An open tray in the top of a small workboat, under its carrying handle. Fingers need room there, and wardens drop small finds into it.

- Usable floor: at least 180 x 90 mm.
- Deck: an opening of 260 x 170 mm with 14 mm corners. Its top face is 38 mm above the roof of the tunnel between the hulls.
- Tunnel roof: flat and level under the whole opening, with two 6 mm drain holes on the centreline, 69 mm ahead of the opening's middle and 71 mm behind it.
- No water may pass from the tray into the hull.
- The tray should help to tie deck and roof together.
- Rain, sun and wet litter; 200 a year.

The tray has to be a watertight wall between deck and tunnel, so I form it in one piece from ASA with 1.7 mm side walls. I use a hollow tool, which gives the outer faces their true size. A sheet of about 2.5 mm thins most in the floor, to about 1.4 mm. The flange hardly stretches and stays near 2.5 mm, not the 1.4 mm drawn; its top then stands about 1 mm higher, still clear of the deckhouse, which is 15 mm above the deck there.

Its flange measures 271 x 181 mm and laps the deck by 5.5 mm all round, enough for a bond. The floor lies on the tunnel's roof with 0.15 mm for adhesive, so the liner joins both shells and its floor needs no stiffness of its own.

The floor is 198 x 108 mm. Round it, about 9 mm above the roof, runs a ledge that stiffens the sides and keeps larger things out of the wet. All walls lean outward to leave the tool. Two 6 mm holes line up with those in the roof, so water falls straight into the tunnel.

The part in CadQuery (millimetres):

```python
"""Well liner, in the boat's frame: x runs aft from amidships, y to starboard, z up from the keel.

The middle of the deck's opening is at x = 79, y = 0; the tunnel's roof is at z = 169.85 and the deck's top face at z = 208.
"""

import cadquery as cq

HULL_WALL = 1.85
WELL_WALL = 1.6
RIM_Z = 168
DECK_Z = 208
ROOF_Z = RIM_Z + HULL_WALL
GLUE_LINE = 0.15
WELL_X = 79
WELL_L = 254
WELL_W = 164
WELL_R = 11
LINER_FLANGE, LINER_LEDGE_Z, LINER_LEDGE_W = 8.5, 179, 19
LINER_FLOOR, LINER_BRIM = 1.4, 1.4  # the sheet thins most in the floor; the flange comes out thicker than drawn
DRAIN_X, DRAIN_D = (10, 150), 6


def outline(length, width, r, inset=0.0, z=0.0):
    """A rectangle with round corners about the well's middle, drawn in by inset."""
    return (
        cq.Sketch()
        .rect(length - 2 * inset, width - 2 * inset)
        .vertices()
        .fillet(r - inset)
        .moved(cq.Location(cq.Vector(WELL_X, 0, z)))
    )


def drafted(length, width, r, z0, inset0, z1, inset1):
    return (
        cq.Workplane("XY")
        .placeSketch(outline(length, width, r, inset0, z0), outline(length, width, r, inset1, z1))
        .loft(ruled=True)
    )


def root_edges(z):
    """The edges where the well meets the level face at height z."""
    return cq.selectors.BoxSelector(
        (WELL_X - WELL_L / 2 - 5, -WELL_W / 2 - 5, z - 0.01),
        (WELL_X + WELL_L / 2 + 5, WELL_W / 2 + 5, z + 0.01),
    )


def well_body(w=0.0):
    """The room in the well with a slab over it; with w, the face that lies w outside it."""
    top = DECK_Z + LINER_BRIM * (1 - w / WELL_WALL)
    floor = ROOF_Z + GLUE_LINE + LINER_FLOOR * (1 - w / WELL_WALL)
    lower = drafted(
        WELL_L - 2 * LINER_LEDGE_W, WELL_W - 2 * LINER_LEDGE_W, 20,
        floor, 9 - w / 3, LINER_LEDGE_Z - w, -w / 3,
    )
    slab = cq.Workplane("XY", origin=(WELL_X, 0, top)).box(
        WELL_L + 100, WELL_W + 100, 10 + w, centered=(True, True, False)
    )
    return (
        drafted(WELL_L, WELL_W, WELL_R, LINER_LEDGE_Z - w, 4 - w, top, 2 - w)
        .faces("<Z")
        .edges()
        .fillet(3 + w)
        .union(lower)
        .union(slab)
        .edges(root_edges(top))
        .fillet(4.5 - w)
    )


drains = (
    cq.Workplane("XY", origin=(0, 0, ROOF_Z))
    .pushPoints([(x, 0) for x in DRAIN_X])
    .circle(DRAIN_D / 2)
    .extrude(5, both=True)
)

result = (
    cq.Workplane("XY", origin=(WELL_X, 0, DECK_Z + LINER_BRIM - 50))
    .box(WELL_L + 2 * LINER_FLANGE, WELL_W + 2 * LINER_FLANGE, 50, centered=(True, True, False))
    .intersect(well_body(WELL_WALL))
    .cut(well_body())
    .cut(drains)
)
```
